Below a robot's wrist gear turns an output hub that hands must not touch. This guard surrounds it and carries the sensor that finds its zero position. Datum: wrist axis, z = 0 on the lower face of the gear's fixed ring.

- Fixed ring: 70 mm across, 16 mm high, with eight 3.4 mm holes on a 64 mm circle. M3 × 30 screws from below pass guard and ring into a plate above, where 7 mm of thread is available.
- Output hub: 54 mm across, down to z −25.
- Sensor: M5 × 0.5, 12 mm long, radial at z −6.5, midway between two screws; its face stands 0.4 mm from the hub. It is set by turning and held by a lock nut 7 mm across flats.
- The robot's other link passes 38 mm from the axis, with its top at z −11.
- The screws also hold the gear against 9 N m.
- Output: 1,000 a year. Visible part, dusty rooms.

The room is a ring between the hub at 27 mm radius and the passing link at 38. I turn a drum of 6061 with a 56 mm bore and 73 mm outside. That leaves 1 mm round the hub and 1.5 mm to the link.

The drum hangs 26 mm below the gear, 1 mm past the hub's lower end. With a drum of 23 mm, the hub's last 2 mm would turn in the open, where a hand can touch them. A rim 3 mm high and 70.1 mm in bore reaches up round the fixed ring and centres the drum on it.

The screw heads are sunk 18 mm. That leaves 8 mm of drum under them; with 16 mm of gear ring, an M3 × 30 screw has 6 mm left for the thread above. The 9 N m put only 35 N on each screw.

The sensor's hole is threaded through the wall between two screws. A flat, milled at 36 mm radius, gives its lock nut a square seat; it ends below the rim, which stays whole. Black anodising protects the visible surface.

CAD program (build123d, mm):

```python
"""Wrist housing. z = 0 lies 23 mm above the brief's datum; up is the same."""

import math
from collections import namedtuple
from build123d import *

Round = namedtuple("Round", "start outside inside edge", defaults=((), 0.5))  # steps of (diameter, length), upward from start
Gear = namedtuple("Gear", "od pilot ring_pcd rigid rigid_pcd screws teeth hub")


def polar(radius, angle, x=0):
    return x + radius * math.cos(math.radians(angle)), radius * math.sin(math.radians(angle))


def circle_of(pcd, count, start=0, x=0):
    return [polar(pcd / 2, start + k * 360 / count, x) for k in range(count)]


CLEAR = {3: 3.4, 4: 4.5, 5: 5.5, 8: 9}
SINK = {3: 6, 4: 7.5, 5: 9.5, 8: 14}
WRIST_GEAR = Gear(od=70, pilot=50, ring_pcd=64, rigid=50, rigid_pcd=44, screws=8, teeth=36, hub=30)
WRIST_SENSOR_D = 5
SENSOR_ANGLE = 157.5
WRIST_CLOCK = SENSOR_ANGLE + 22.5
WRIST_SCREWS = circle_of(WRIST_GEAR.ring_pcd, WRIST_GEAR.screws, WRIST_CLOCK)
DRUM_D, DRUM_BORE, DRUM_Z, DRUM_H, DRUM_RIM, DRUM_SINK, WRIST_SENSOR_Z = 73, 56, -49, 26, 3, 18, -29.5
DRUM_FLAT_R, DRUM_FLAT_H = 36, 24.5  # for the sensor's lock nut
WRIST_HOUSING = Round(DRUM_Z, [(DRUM_D, DRUM_H + DRUM_RIM)], [(DRUM_BORE, DRUM_H), (WRIST_GEAR.od + 0.1, DRUM_RIM)], 0.4)


def below(z, spots):
    return [Pos(x, y, z) * Rot(180, 0, 0) for x, y in spots]


def outward(radius, angle, z):
    return Rot(0, 0, angle) * Pos(radius, 0, z) * Rot(0, 90, 0)


DOWN = (Align.CENTER, Align.CENTER, Align.MAX)


def holes(places, d, depth):
    with Locations(*places):
        Cylinder(d / 2, depth, align=DOWN, mode=Mode.SUBTRACT)


def counterbored(places, m, sink, depth):
    holes(places, CLEAR[m], depth)
    holes(places, SINK[m], sink)


def half_section(points):
    """A sketch through points (diameter, z), to revolve about z."""
    with BuildSketch(Plane.XZ) as sketch:
        with BuildLine():
            Polyline(*[(d / 2, z) for d, z in points], close=True)
        make_face()
    return sketch.sketch


def flank(start, steps, edge, way):
    """Points (diameter, z) up an outside (way 1) or a bore (way -1), with every sharp edge chamfered."""
    points, z = [], start
    for k, (d, length) in enumerate(steps):
        low, high = (not 0 <= n < len(steps) or way * (d - steps[n][0]) > 3 * edge for n in (k - 1, k + 1))
        points += [(d - 2 * way * edge, z), (d, z + edge)] if low and edge else [(d, z)]
        z += length
        points += [(d, z - edge), (d - 2 * way * edge, z)] if high and edge else [(d, z)]
    return points


def turned(size):
    outside = flank(size.start, size.outside, size.edge, 1)
    inside = flank(size.start, size.inside, size.edge, -1) or [(0, size.start), (0, outside[-1][1])]
    return half_section(outside + inside[::-1])


with BuildPart() as housing:
    revolve(turned(WRIST_HOUSING), Axis.Z)
    counterbored(below(DRUM_Z, WRIST_SCREWS), 3, DRUM_SINK, DRUM_H)
    holes([outward(DRUM_D / 2, SENSOR_ANGLE, WRIST_SENSOR_Z)], WRIST_SENSOR_D, DRUM_D / 4)
    with Locations(Rot(0, 0, SENSOR_ANGLE) * Pos(DRUM_FLAT_R, 0, DRUM_Z)):
        Box(DRUM_D, DRUM_D, DRUM_FLAT_H, align=(Align.MIN, Align.CENTER, Align.MIN), mode=Mode.SUBTRACT)

result = housing.part
```
